A robot joint's motor and fixed ring gear must share one axis; this shell holds both. Datum: its foot and axis; +x is 0°; sizes in mm.

- Motor foot: 30 across, 3.5 high. Rotor: 34.5 across, from 4.5 to 15.
- Ring gear: 37.4 across from 15.6 to 30.2, where its 39 mm barrel rests. Lower end notched 4 wide, 1.8 deep, at 45° and every 90°. Torque 0.6 N·m.
- Plate below: M2 screws at radius 17.9 (115°, 295°) and 21.75 (45°, every 90°); key 6.4 wide, 4.4 high at 180°, where three 0.9 mm motor leads also pass.
- Cap at 34, 50 across: at radius 22.25, M2 screws (42.9°, 128.6°, 231.4°, 317.1°) and 2 mm dowels (8.6°, 180°).
- Three 0.45 mm wires at 90°, from radius 21.7 above to 19.2 below, clear of the rotor.
- Motor foot 80 °C.
- 100 a year.

ASA bears the 80 °C foot. The shell is printed on its foot, with support under the shoulder where it widens. A print alone would not line up the two seats, so the 30.04 mm motor seat and the 37.3 mm ring seat are bored in line afterwards. The ring is 0.1 mm tight.

Four dogs also enter its notches. Each takes 0.6 / 0.0184 / 4 = 8 N on a contact of about 0.6 × 1.5 mm, or 9 MPa.

Round the motor the bore is 36.2 mm, which clears the rotor by 0.85 mm, and the wall is 2.7 mm. Above 18 mm the body grows to 50 mm to take the cap's inserts and dowels. Four bosses on the waist take the inserts at radius 21.75 mm.

The wires lie in a 1.3 mm groove. Their bundle is about 1 mm across and the groove's mouth 0.8 mm, so the lips alone would hold it only while it stays together: a single 0.45 mm wire passes an open mouth with 0.35 mm to spare and could reach the rotor, 0.85 mm from the bore. So the groove is filled over the wires with neutral-cure silicone, from 4 to 15 mm above the foot, which spans the rotor's height. The filling is wiped flush with the bore and cures for a day before the motor goes in. Behind the lips it is 1.3 mm wide, against the mouth's 0.8 mm, so it is keyed in and doesn't rely on its bond to the ASA. The program draws the bare shell, so it shows the groove open, without the filling. To change the wires, the ring gear must first be pressed out, as the rotor passes neither its teeth nor the foot's seat; then the motor must come out and the silicone be cut away.

CAD program (CadQuery, mm):

```python
"""Gear housing."""

import math
import cadquery as cq

BODY_D = 50
BASE_H, PLATE_T, WAIST_H, GEARBOX_H, CAP_H = 15, 2, 18, 16, 10.5
WAIST_D = 41.6
WAIST_BORE = 36.2
SEAM = 0.15  # edge break where two shells meet
LEAD_IN = 0.3
BOSS_D, BOSS_H, BOSS_CONE, BOSS_CIRCLE = 5, 6.4, 2.8, 43.5
BOSS_TIP = 0.4  # the cone's point is one bead wide
CAP_CIRCLE = 44.5
CAP_STEP = 360 / 21  # the holes lie on this division, so that the cap fits one way only
CAP_SCREW_ANGLES = [180 + k * CAP_STEP for k in (3, 8, 13, 18)]
DOWEL_ANGLES = [180 + k * CAP_STEP for k in (0, 11)]
WELL_Y = 21.7
WELL_L = 3
EDGE = 0.2  # the wide slot through the foot stops this far short of the waist's bore
FACE_1, FACE_2 = 3, 6
DOWEL_SEAT = 2.05
DOWEL_L = 8
WASHER_T = 0.3
END_FLOAT = 0.2
HUB_T = 2
CARRIER_T = 1.7
CLOSING_T = 1.5
STAGE_GAP = 0.6
PILLAR_2_H = FACE_2 + 2 * WASHER_T + END_FLOAT
SUN_1_FACE = FACE_1 + 0.8
RING_OD, RING_PRESS = 37.4, 0.1
BARREL_BORE = 39.3
BARREL_FOOT = 1.5
DOG_W, DOG_H, DOG_PLAY = 4, 1.8, 0.1  # notches in the ring's end, for dogs in the housing
DOG_ANGLES = [45 + 90 * k for k in range(4)]
INSERT_L = 4
INSERT_M2_D = 3
PLATE_SCREW_R = 17.9
PLATE_SCREW_ANGLES = (115, 295)
CAP_SCREW_L = 16
MOTOR_H = 15
FOOT_D = 30
FOOT_SEAT_D, FOOT_SEAT_H = FOOT_D + 0.04, 3.7  # bored in the housing in line with the ring gear's seat
PRINT_PLAY = 0.3
KEY_W, KEY_H = 6.4, 4.4  # the plate's key, which enters the waist
GROOVE_Y, GROOVE_D, GROOVE_MOUTH = 19.2, 1.3, 0.8  # groove in the waist, filled with silicone over the three wires; its lips key the filling
GROOVE_FLARE, GROOVE_W = (20, 27), 3  # up the housing: here it deepens, behind the ring gear
Z_WAIST = BASE_H + PLATE_T
Z_ROTOR = Z_WAIST + MOTOR_H
Z_SUN_1 = Z_ROTOR + HUB_T
Z_CARRIER = Z_SUN_1 + SUN_1_FACE + WASHER_T
Z_CLOSING_2 = Z_CARRIER + CARRIER_T + STAGE_GAP
Z_OUTPUT = Z_CLOSING_2 + CLOSING_T + PILLAR_2_H
Z_RING = Z_ROTOR + STAGE_GAP
Z_BARREL = Z_OUTPUT - BARREL_FOOT


def polar(radius, angle):
    return (radius * math.cos(math.radians(angle)), radius * math.sin(math.radians(angle)))


BOSS_SPOTS = [polar(BOSS_CIRCLE / 2, 45 + 90 * k) for k in range(4)]
CAP_SCREW_SPOTS = [polar(CAP_CIRCLE / 2, a) for a in CAP_SCREW_ANGLES]
DOWEL_SPOTS = [polar(CAP_CIRCLE / 2, a) for a in DOWEL_ANGLES]
PLATE_SPOTS = [polar(PLATE_SCREW_R, a) for a in PLATE_SCREW_ANGLES]


def from_below(spots):
    """Places for holes that enter a face which looks down."""
    return [(x, -y) for x, y in spots]


top, barrel, bore = WAIST_H + GEARBOX_H, Z_BARREL - Z_WAIST, RING_OD - RING_PRESS
floor, dogs = Z_RING - PRINT_PLAY - Z_WAIST, Z_RING + DOG_H - Z_WAIST

housing = (
    cq.Workplane("XZ")
    .polyline([
        (FOOT_SEAT_D / 2, 0), (WAIST_D / 2, 0), (WAIST_D / 2, WAIST_H), (BODY_D / 2, WAIST_H),
        (BODY_D / 2, top - SEAM), (BODY_D / 2 - SEAM, top),
        (BARREL_BORE / 2 + LEAD_IN, top), (BARREL_BORE / 2, top - LEAD_IN), (BARREL_BORE / 2, barrel),
        (bore / 2 + LEAD_IN, barrel), (bore / 2, barrel - LEAD_IN), (bore / 2, dogs), (WAIST_BORE / 2, dogs),
        (WAIST_BORE / 2, FOOT_SEAT_H), (FOOT_SEAT_D / 2 + LEAD_IN, FOOT_SEAT_H), (FOOT_SEAT_D / 2, FOOT_SEAT_H - LEAD_IN),
    ])
    .close()
    .revolve(360, (0, 0, 0), (0, 1, 0))
)

# room for the ring's notched end, between four dogs
dog_blocks = (
    cq.Workplane("XY", origin=(0, 0, floor))
    .polarArray(RING_OD / 2, DOG_ANGLES[0], 360, len(DOG_ANGLES))
    .rect(DOG_W, DOG_W - DOG_PLAY)
    .extrude(dogs - floor)
)
ring_room = (
    cq.Workplane("XY", origin=(0, 0, floor))
    .circle((RING_OD + PRINT_PLAY) / 2)
    .extrude(dogs - floor)
    .cut(dog_blocks)
)
housing = housing.cut(ring_room)
housing = housing.cut(cq.Workplane("XY", origin=(0, 0, dogs)).circle(bore / 2).extrude(-PRINT_PLAY))

boss = (
    cq.Workplane("XZ")
    .polyline([(0, 0), (BOSS_D / 2, 0), (BOSS_D / 2, BOSS_H), (BOSS_TIP / 2, BOSS_H + BOSS_CONE), (0, BOSS_H + BOSS_CONE)])
    .close()
    .revolve(360, (0, 0, 0), (0, 1, 0))
)
for x, y in BOSS_SPOTS:
    housing = housing.union(boss.translate((x, y, 0)))

underside = cq.Workplane(cq.Plane(origin=(0, 0, 0), xDir=(1, 0, 0), normal=(0, 0, -1)))
rim = cq.Workplane("XY", origin=(0, 0, top))
housing = (
    housing
    .copyWorkplane(underside)
    .pushPoints(from_below(BOSS_SPOTS))
    .cskHole(INSERT_M2_D, INSERT_M2_D + 2 * LEAD_IN, 90, INSERT_L + 1)
    .copyWorkplane(underside)
    .pushPoints(from_below(PLATE_SPOTS))
    .cskHole(INSERT_M2_D, INSERT_M2_D + 2 * LEAD_IN, 90, FOOT_SEAT_H)
    .copyWorkplane(rim)
    .pushPoints(CAP_SCREW_SPOTS)
    .cskHole(INSERT_M2_D, INSERT_M2_D + 2 * LEAD_IN, 90, CAP_SCREW_L - CAP_H + 1.5)
    .copyWorkplane(rim)
    .pushPoints(DOWEL_SPOTS)
    .cskHole(DOWEL_SEAT, DOWEL_SEAT + 2 * LEAD_IN, 90, DOWEL_L / 2)
)

# notch for the plate's key and the motor leads
housing = housing.cut(
    cq.Workplane("XY", origin=(-WAIST_D / 2, 0, 0))
    .box(WAIST_D - FOOT_D + 2, KEY_W + PRINT_PLAY, KEY_H + PRINT_PLAY, centered=(True, True, False))
)

# groove for the three wires, open to the inside from end to end
groove = (
    cq.Workplane("XY", origin=(0, GROOVE_Y, 0))
    .circle(GROOVE_D / 2)
    .extrude(GROOVE_FLARE[0])
    .union(cq.Workplane("XY").box(GROOVE_MOUTH, GROOVE_Y, GROOVE_FLARE[0], centered=(True, False, False)))
    .union(cq.Workplane("XY").box(GROOVE_W, WAIST_BORE / 2 - EDGE, GROOVE_FLARE[0], centered=(True, False, False)))
)
flare = (
    cq.Workplane("YZ")
    .polyline([
        (0, GROOVE_FLARE[0]), (GROOVE_Y + GROOVE_D / 2, GROOVE_FLARE[0]), (WELL_Y + WELL_L / 2, GROOVE_FLARE[1]),
        (WELL_Y + WELL_L / 2, top), (0, top),
    ])
    .close()
    .extrude(GROOVE_W / 2, both=True)
)
housing = housing.cut(groove).cut(flare)

result = housing
```
